- Front end of a sliding steel ram; a robot's vertical arm hangs from it.
- Datum: middle of the ram's underside at its front end; y sideways, z up.
- Ram: tube 60 × 100 mm from z = 6 to 106, on a 6 mm strip that reaches from y = −45 to 32.
- Arm head: four M8 screws at y = ±14, z = 27 and 85; two 8 mm dowels at y = 0, z = 17 and 94. They must set the arm square to the ram's rails.
- An end buffer with an M8 stud sits at y = 0, z = −41 and faces back along the ram.
- An inductive switch at y = −43, z = −19 looks toward +y and must find steel 2 mm away.
- Below z = −30, a moving plate sweeps the space beyond y = 26.
- Load: 180 Nm, tipping the arm in the ram's vertical plane.
- Quantity: 500 a year.

The plate is welded to the ram, so it is S235, laser-cut from 15 mm plate and 12 mm thick once its front is faced. That gives an M8 thread one and a half diameters. If the arm tips about the lower screws, the upper two carry 180 / 0.058 / 2 = 1.6 kN each.

Welding would pull finished holes out of place. The front is therefore faced, and the holes reamed and tapped, only after welding, square to the rail seats.

The outline is 73 mm wide behind the arm head. Below z = −4 it narrows to a tongue that ends at y = 19, which leaves 7 mm to the moving plate. The tongue reaches down to z = −56 and carries the buffer. Its other edge stands at y = −41, 2 mm from the switch, so the plate itself is the switch's target.

The model, in OpenSCAD:

```openscad
// Faced and reamed square to the rails once it is welded; its two dowels set the arm plumb.

$fn = 96;
eps = 0.01;

PRESS = 0.02;
DOWEL = 8;
G25_TOP = 33;
G20_TOP = 28;
BEAM_TOP = 475;
SEAT_T = 5;
RAIL_Z = BEAM_TOP + SEAT_T;
SPACER_T = 12;
PLATE_T = 20;
PLATE_Z = RAIL_Z + G25_TOP + SPACER_T;
DECK_Z = PLATE_Z + PLATE_T;
SADDLE_T = 15;
RAM_Y = -31;
RAM_H = 100;
RAM_Z = DECK_Z + SADDLE_T + G20_TOP;
PAD_T = 6;
PAD_Y = [-45, 32];
NOSE_T = 12;
NOSE_Y = -72;
NOSE_TONGUE = [-12, 532];  // the tongue carries the buffer and lets the arm's bottom plate pass
TUBE_Z = RAM_Z + PAD_T;
RAM_BUFFER_Z = 547;
LIFT_Z = 785;
HEAD_SCREWS = [for (y = [-14, 14], z = [-170, -112]) [RAM_Y + y, z]];
HEAD_DOWELS = [for (z = [-180, -103]) [RAM_Y, z]];

OUTER_R = 2;
INNER_R = 5;

NOSE_OUTLINE = [
    for (p = [
        [NOSE_Y, NOSE_TONGUE[1]],
        NOSE_TONGUE,
        [NOSE_TONGUE[0], RAM_Z - 4],
        [RAM_Y + PAD_Y[1], RAM_Z - 4],
        [RAM_Y + PAD_Y[1], TUBE_Z + RAM_H],
        [NOSE_Y, TUBE_Z + RAM_H]
    ]) p - [RAM_Y, RAM_Z]
];

// Through holes along x, at points in y and z.
module holes(points, d) {
    for (p = points)
        translate([-NOSE_T - eps, p[0], p[1]])
            rotate([0, 90, 0])
                cylinder(d = d, h = NOSE_T + 2 * eps);
}

// Sketch in y and z, extrude toward +x.
module at_x(x) {
    translate([x, 0, 0])
        rotate([90, 0, 90])
            children();
}

module nose_plate() {
    threads_at = [for (p = HEAD_SCREWS) [p[0] - RAM_Y, LIFT_Z + p[1] - RAM_Z]];
    dowels_at = [for (p = HEAD_DOWELS) [p[0] - RAM_Y, LIFT_Z + p[1] - RAM_Z]];

    difference() {
        at_x(-NOSE_T)
            linear_extrude(NOSE_T)
                offset(r = OUTER_R) offset(delta = -OUTER_R)
                    offset(r = -INNER_R) offset(delta = INNER_R)
                        polygon(NOSE_OUTLINE);
        holes(concat(threads_at, [[0, RAM_BUFFER_Z - RAM_Z]]), 8);
        holes(dowels_at, DOWEL - PRESS);
    }
}

nose_plate();
```
